Heights are in mm from the rear face of a robot joint, on which this lid shields a driver board and draws heat from it; above that face it must fit a link's 42 opening and stay below 9. It can centre on four 0.7 high posts whose outer ends lie on a 38.5 circle (40°, 140°, 220°, 320°), and is held at two tapped M2.5 holes (radius 18; 0°, 180°); the board, 37.6 across, carries sockets up to 3.9 and a row of hot transistors, 24.3 long, topped at 2.9 under a soft pad cut 2 thick. At 90° motor leads lie up to −2.8 in an open recess 14 wide that reaches radius 25.2 under the link, and rise to the board at most 18.1 from the axis (along 90°), and at 270° six 1 mm wires at 1.5 pitch lie up to −0.2 under a 2 thick pad that must press them; their plug, 11.5 wide and up to 0.5 high, ends 17.2 from the axis; 1,500 a year.

The transistors set the height. A ceiling at 4.5 mm leaves 1.6 mm above them, which squeezes the 2 mm pad by a fifth and clears the sockets by 0.6 mm. With a 1.2 mm roof the lid stands 5.7 mm above the rear face. Aluminium 6061-T6 spreads the heat.

The outside is 41 mm, 0.5 mm inside the link's opening all round. The 38.6 mm bore centres on the posts.

A tongue 13.4 mm wide and 2 mm thick closes the recess over the motor leads, 0.6 mm above them. Its top lies 0.2 mm below the rear face, so a link passes over it, and it lets the lid go on one way only. Opposite, a notch 10 mm wide and 1.5 mm high holds the pad, which then dents 0.3 mm over the wires.

The piece starts as a turned slug with a collar. Milling cuts the collar down to the tongue and clears the pocket, whose corners have the cutter's 2.1 mm radius.

CAD program (build123d, mm):

```python
"""Cover. The joint's rear face, from which the brief measures heights, lies at z = 43 (Z_REAR)."""

from build123d import *

CASE_D = 55
COVER_D = 41
COVER_SCREW_X = 18
RECESS_W, RECESS_R, RECESS_CORNER, RECESS_SEAM = 14, 25.2, 3, 0.3  # opposite the lead; the cover's tongue fills it
COVER_H = 5.7
TONGUE_T, TONGUE_SUNK = 2, 0.2
WALL = 1.2
EDGE = 0.2
M25_CLEAR = 2.7
Z_REAR = 43
Z_TONGUE = Z_REAR - TONGUE_SUNK - TONGUE_T
Z_TOP = Z_REAR + COVER_H
POCKET_CORNER = 2.1
POCKET_FLAT_Y = -17.6  # the pocket ends just behind the plug of the six wires, the lead
WINDOW, WINDOW_Y = (17, 3.6), 16.4  # an opening in the recess's floor, for the motor leads; the recess begins at its inner edge
COVER_BORE = COVER_D - 2 * WALL
COVER_BOSS_D, COVER_NOTCH, COVER_FLATS = 5.2, (10, 1.5), (POCKET_FLAT_Y, 18.5)
OVER_TONGUE = 2 * RECESS_R
COVER = [(0, Z_TONGUE), (OVER_TONGUE, Z_TONGUE), (OVER_TONGUE, Z_TONGUE + TONGUE_T), (COVER_D, Z_TONGUE + TONGUE_T), (COVER_D, Z_TOP, EDGE), (0, Z_TOP)]


def corners(contour):
    """A contour's (radius, z) points, with its chamfers cut."""
    points = [Vector(d / 2, z) for d, z, *_ in contour]
    out = []
    for k, (here, corner) in enumerate(zip(points, contour)):
        chamfered = len(corner) > 2 and corner[2]
        out += [here + (other - here).normalized() * corner[2] for other in (points[k - 1], points[(k + 1) % len(points)])] if chamfered else [here]
    return [(p.X, p.Y) for p in out]


def half_section(contour):
    with BuildSketch(Plane.XZ) as section:
        with BuildLine():
            Polyline(corners(contour), close=True)
        make_face()
    return section.sketch


def beyond(y, width=CASE_D):
    """A strip from the line y away from the axis."""
    with BuildSketch() as strip:
        with Locations((0, y)):
            Rectangle(width, CASE_D / 2, align=(Align.CENTER, Align.MIN if y > 0 else Align.MAX))
    return strip.sketch


def lobed(diameter, lobe_d, corner, *less):
    """A disc that leaves room round both cover screws."""
    with BuildSketch() as outline:
        Circle(diameter / 2)
        with Locations((COVER_SCREW_X + lobe_d / 2, 0), (-COVER_SCREW_X - lobe_d / 2, 0)):
            SlotCenterToCenter(lobe_d, lobe_d, mode=Mode.SUBTRACT)
        for sketch in less:
            add(sketch, mode=Mode.SUBTRACT)
    return offset(offset(outline.sketch, -corner), corner)  # the cutter's radius in every corner


def cover_pocket():
    """Its wall is thicker over the lead, to back the pad and to keep the lead's plug in, and again at the tongue."""
    return lobed(COVER_BORE, COVER_BOSS_D, POCKET_CORNER, *(beyond(y) for y in COVER_FLATS))


def cover_notch():
    with BuildSketch() as notch:
        with Locations((0, -COVER_BORE / 2)):
            Rectangle(COVER_NOTCH[0], COVER_D / 5)
    return notch.sketch


def plate_recess():
    """The recess in the joint's rear face; the motor leads lie in it, under the cover's tongue."""
    with BuildSketch() as recess:
        Circle(RECESS_R)
        add(beyond(WINDOW_Y - WINDOW[1] / 2, RECESS_W), mode=Mode.INTERSECT)
        fillet(recess.vertices(), RECESS_CORNER)
    return recess.sketch


def cover_tongue():
    with BuildSketch() as tongue:
        add(offset(plate_recess(), -RECESS_SEAM, mode=Mode.PRIVATE))
        add(beyond(COVER_FLATS[1]), mode=Mode.INTERSECT)
    return tongue.sketch


COVER_SCREWS = [(-COVER_SCREW_X, 0), (COVER_SCREW_X, 0)]


def at(z, places):
    return [(x, y, z) for x, y in places]


with BuildPart() as cover:
    revolve(half_section(COVER), Axis.Z)
    with BuildSketch(Plane.XY.offset(Z_TONGUE)):
        Circle(CASE_D / 2)
        add(cover_tongue(), mode=Mode.SUBTRACT)
    extrude(amount=Z_REAR - Z_TONGUE, mode=Mode.SUBTRACT)  # leaves the tongue, which also lets the cover go on one way only
    with BuildSketch(Plane.XY.offset(Z_REAR)):
        add(cover_pocket())
    extrude(amount=COVER_H - WALL, mode=Mode.SUBTRACT)  # room for the driver
    with BuildSketch(Plane.XY.offset(Z_REAR)):
        add(cover_notch())
    extrude(amount=COVER_NOTCH[1], mode=Mode.SUBTRACT)  # over the lead
    with Locations(at(Z_TOP, COVER_SCREWS)):
        Hole(M25_CLEAR / 2)

result = cover.part
```
